- Hand lever that turns the clamping shaft of a lathe tool post and lifts off when not wanted.
- Shaft: a hexagon 14 mm across flats and 17.5 mm high, standing on a 19.5 mm collar.
- The user must be able to refit it in steps of 30°, so that it locks clear of the nut on the lathe's stud, 41.5 mm from the shaft's axis.
- Knob: M6 thread in a hole 15 mm deep, with its grip centred 15 mm beyond its mounting face. The grip must be at least 105 mm from the shaft's axis and higher than the hexagon.
- Load: 150 N at the grip, many times a day, with oily hands.
- Quantity: 3,000 a year.

A hub, a slim arm and a smooth blend between them suit a drop forging: round sections, one parting plane, grain along the arm. In 42CrMo4, tempered to about 34 HRC, it can stay thin.

The arm rises at 15° and puts the grip's centre 118 mm out and 32 mm above the middle of the hub. It tapers from about 10.5 to 7.5 mm, roughly following the bending: about 140 N/mm² near the hub and 130 halfway. The highest bending stress is in the 4.6 mm thread relief, where 150 N × 15 mm gives 235 N/mm², still modest for this steel.

The hub is a 25 mm ball cut flat to 17.5 mm. A broached twelve-point socket, 14.2 mm across flats, gives the 30° steps. At the flat ends only 0.7 mm remains outside the points, so the thicker middle carries the torque. That is the price of the ball shape.

The part in FreeCAD (millimetres):

```python
"""Lever."""

import math

import FreeCAD as App
import Part
from FreeCAD import Vector

SHAFT_TOP = 65
COLLAR_Z1 = 47.5
HEX_AF = 14
HUB_BALL_D, HUB_H = 25, SHAFT_TOP - COLLAR_Z1
SOCKET_AF = HEX_AF + 0.2
ARM_L, ARM_RISE, ARM_ROOT_D, ARM_TIP_D, BLEND_R = 122, 15, 11, 7.5, 8
KNOB_NECK_L = 15
THREAD_D = 6
THREAD_L = 14
RELIEF_D, RELIEF_W = 4.6, 2
ARM_END = ARM_L - KNOB_NECK_L


def lever_arm():
    """Ball, blend and tapered arm, along x."""
    ball_r = HUB_BALL_D / 2
    taper = (ARM_ROOT_D - ARM_TIP_D) / 2
    along = Vector(ARM_END, -taper, 0).normalize()
    normal = Vector(taper, ARM_END, 0).normalize()

    # The blend's centre is BLEND_R off both the ball and the arm's flank
    height = normal.y * ARM_ROOT_D / 2 + BLEND_R
    centre = normal * height + along * math.sqrt((ball_r + BLEND_R) ** 2 - height ** 2)
    to_centre = Vector(centre).normalize()
    blend_start = to_centre * ball_r
    blend_mid = centre - (to_centre + normal).normalize() * BLEND_R
    blend_end = centre - normal * BLEND_R

    ball = Part.Arc(Vector(-ball_r, 0, 0), Vector(0, ball_r, 0), blend_start).toShape()
    blend = Part.Arc(blend_start, blend_mid, blend_end).toShape()
    flank = Part.makePolygon([
        blend_end,
        Vector(ARM_END, ARM_TIP_D / 2, 0),
        Vector(ARM_END, 0, 0),
        Vector(-ball_r, 0, 0),
    ])
    half = Part.Face(Part.Wire([ball, blend] + flank.Edges))
    return half.revolve(Vector(0, 0, 0), Vector(1, 0, 0), 360)


def socket():
    """Twelve-point socket for the shaft's hexagon."""
    points = []
    for i in range(24):
        # Corners every 30 degrees, with the notches halfway between them
        r = SOCKET_AF / 2 / math.cos(math.radians(15 if i % 2 else 30))
        a = math.radians(15 * i)
        points.append(Vector(r * math.cos(a), r * math.sin(a), -HUB_H))
    star = Part.Face(Part.makePolygon(points + points[:1]))
    return star.extrude(Vector(0, 0, 2 * HUB_H))


ARM_TIP = App.Placement(
    Vector(0, 0, 0), App.Rotation(Vector(0, 1, 0), 90 - ARM_RISE)
) * App.Placement(Vector(0, 0, ARM_END), App.Rotation())

arm = lever_arm().rotated(Vector(0, 0, 0), Vector(0, 1, 0), -ARM_RISE)

relief = Part.makeCylinder(RELIEF_D / 2, RELIEF_W)
thread = Part.makeCylinder(THREAD_D / 2, THREAD_L - RELIEF_W, Vector(0, 0, RELIEF_W))
end_edge = max(thread.Edges, key=lambda e: e.CenterOfMass.z)
thread = thread.makeChamfer((THREAD_D - RELIEF_D) / 2, [end_edge])
stud = relief.fuse(thread).transformed(ARM_TIP.toMatrix())

# The upper cutter's seam is turned away from the arm, to leave one face there
above = Part.makeCylinder(HUB_BALL_D / 2, HUB_H, Vector(0, 0, HUB_H / 2))
above = above.rotated(Vector(0, 0, 0), Vector(0, 0, 1), 180)
below = Part.makeCylinder(HUB_BALL_D / 2, HUB_H, Vector(0, 0, -HUB_H / 2), Vector(0, 0, -1))

lever = arm.fuse(stud)
lever = lever.cut(above).cut(below)
lever = lever.cut(socket())

result = lever
Part.show(result)
```
